The nose camera of a quadcopter tilts between two side supports, one on each flank. Design that support; both flanks use the same part, 300 a year.

Datum: tilt axis, x aft, z up.
- It stands between two body plates 2.5 mm thick, inner faces at z ±12.5 mm, front edges at x 0.5 mm. M2 × 6 screws come through both plates at x 4.7 and 12.7 mm.
- The camera is 20 mm wide and weighs 9 g; its back is a flat face 10.4 mm behind the axis. A soft bearing with a 1 mm flange lies between camera and support, and its 19 mm plug turns in the support.
- Tilt must stop positively at 35° up.
- The nose takes knocks in crashes, and the support should shield the camera's sides.

Knocks, M2 threads and thin sections round a 19 mm bore call for a strong metal, so this is aluminium 7075-T6, milled from plate 4.5 mm thick when finished.

Ahead of the body plates it is a ring of 15 mm radius, flush with the plates' outer faces and 5.5 mm thick round the bore. Just before the plates it steps down to 25 mm and slips between them on two lugs. Away from the screw holes, the ring is thinnest at the back, at 2.9 mm. The screws reach 3.5 mm into the lugs and end just short of the bore.

For the stop I ream a hole for a pressed 2 mm pin. The camera's back meets the pin at 35° when the hole is (10.4 + 1) / cos 35° = 13.9 mm behind the axis, so an ear 4.5 mm wide carries it there. The bore's edges are chamfered 0.4 mm to let the soft bearing in. The part is symmetrical and fits either flank.

CAD program (FreeCAD, mm):

```python
"""Cage side."""

import math
import FreeCAD as App
import Part
from FreeCAD import Vector

BODY_GAP = 25
CORNER_R = 1.1  # inside corners at the step, a little over the radius of a 2 mm cutter
NOSE_Y = -196
CAGE_T = 4.5
CAGE_Y = -196.5
CAGE_R, CAGE_BORE, CAGE_BACK_R, CAGE_TAIL, CAGE_LUG, CAGE_EDGE = 15, 19, 12.5, 16, 3.5, 0.4
CAGE_STEP = NOSE_Y - CAGE_Y - CORNER_R  # the hoop steps down to pass between the plates, and its fillet ends at their tips
CAGE_SCREWS_Y = (-191.8, -183.8)
CAMERA_BACK = 10.4
TILT_UP = 35
STOP_PIN_D = 2
STOP_EAR = 4.5
STOP_PIN_AT = (CAMERA_BACK + STOP_PIN_D / 2) / math.cos(math.radians(TILT_UP))


def short_arc(centre, start, end):
    """The shorter arc about centre from start to end."""
    middle = (start + end) * 0.5 - centre
    middle.normalize()
    return Part.Arc(start, centre + middle * start.distanceToPoint(centre), end).toShape()


def cage_flank(side):
    """The edges from the stop ear round the lug to the rim, on the side y > 0 (1) or y < 0 (-1)."""
    back_r = CAGE_BACK_R - 0.1
    fillet_r = 1.6
    ear = STOP_EAR / 2
    lug_out = BODY_GAP / 2
    lug_in = lug_out - CAGE_LUG
    rim_y = math.sqrt(CAGE_R**2 - CAGE_STEP**2)

    # fillet centres, outside the back circle and clear of the ear and the lug
    ear_y = ear + fillet_r
    ear_x = math.sqrt((back_r + fillet_r)**2 - ear_y**2)
    lug_y = lug_in - fillet_r
    lug_x = math.sqrt((back_r + fillet_r)**2 - lug_y**2)
    on_back = back_r / (back_r + fillet_r)

    ear_centre = Vector(ear_x, side * ear_y, 0)
    lug_centre = Vector(lug_x, side * lug_y, 0)
    step_centre = Vector(CAGE_STEP + CORNER_R, side * (lug_out + CORNER_R), 0)
    p1 = Vector(STOP_PIN_AT, side * ear, 0)
    p2 = Vector(ear_x, side * ear, 0)
    p3 = ear_centre * on_back
    p4 = lug_centre * on_back
    p5 = Vector(lug_x, side * lug_in, 0)
    p6 = Vector(CAGE_TAIL, side * lug_in, 0)
    p7 = Vector(CAGE_TAIL, side * lug_out, 0)
    p8 = Vector(CAGE_STEP + CORNER_R, side * lug_out, 0)
    p9 = Vector(CAGE_STEP, side * (lug_out + CORNER_R), 0)
    p10 = Vector(CAGE_STEP, side * rim_y, 0)
    return [
        Part.LineSegment(p1, p2).toShape(),
        short_arc(ear_centre, p2, p3),
        short_arc(Vector(0, 0, 0), p3, p4),
        short_arc(lug_centre, p4, p5),
        Part.LineSegment(p5, p6).toShape(),
        Part.LineSegment(p6, p7).toShape(),
        Part.LineSegment(p7, p8).toShape(),
        short_arc(step_centre, p8, p9),
        Part.LineSegment(p9, p10).toShape(),
    ]


def cage_profile():
    """About the tilt axis, x toward the tail, y up (the brief's z); the thickness lies along z."""
    ear = STOP_EAR / 2
    rim_y = math.sqrt(CAGE_R**2 - CAGE_STEP**2)
    rim = Part.Arc(Vector(CAGE_STEP, rim_y, 0), Vector(-CAGE_R, 0, 0), Vector(CAGE_STEP, -rim_y, 0)).toShape()
    ear_end = Part.Arc(Vector(STOP_PIN_AT, -ear, 0), Vector(STOP_PIN_AT + ear, 0, 0), Vector(STOP_PIN_AT, ear, 0)).toShape()
    return Part.Face(Part.Wire(cage_flank(1) + [rim] + cage_flank(-1)[::-1] + [ear_end]))


profile = cage_profile()
profile.translate(Vector(0, 0, -CAGE_T / 2))
hoop = profile.extrude(Vector(0, 0, CAGE_T))
hoop = hoop.cut(Part.makeCylinder(CAGE_BORE / 2, CAGE_T + 2, Vector(0, 0, -CAGE_T / 2 - 1)))
rims = [e for e in hoop.Edges if isinstance(e.Curve, Part.Circle) and abs(e.Curve.Radius - CAGE_BORE / 2) < 0.01]
hoop = hoop.makeChamfer(CAGE_EDGE, rims)

holes = []
for y in CAGE_SCREWS_Y:
    for side in (1, -1):
        holes.append(Part.makeCylinder(2 / 2, CAGE_LUG + 2, Vector(y - CAGE_Y, side * BODY_GAP / 2, 0), Vector(0, -side, 0)))  # M2
holes.append(Part.makeCylinder(STOP_PIN_D / 2, CAGE_T + 2, Vector(STOP_PIN_AT, 0, -CAGE_T / 2 - 1)))  # H7
for hole in holes:
    hoop = hoop.cut(hole)

result = hoop
Part.show(result)
```
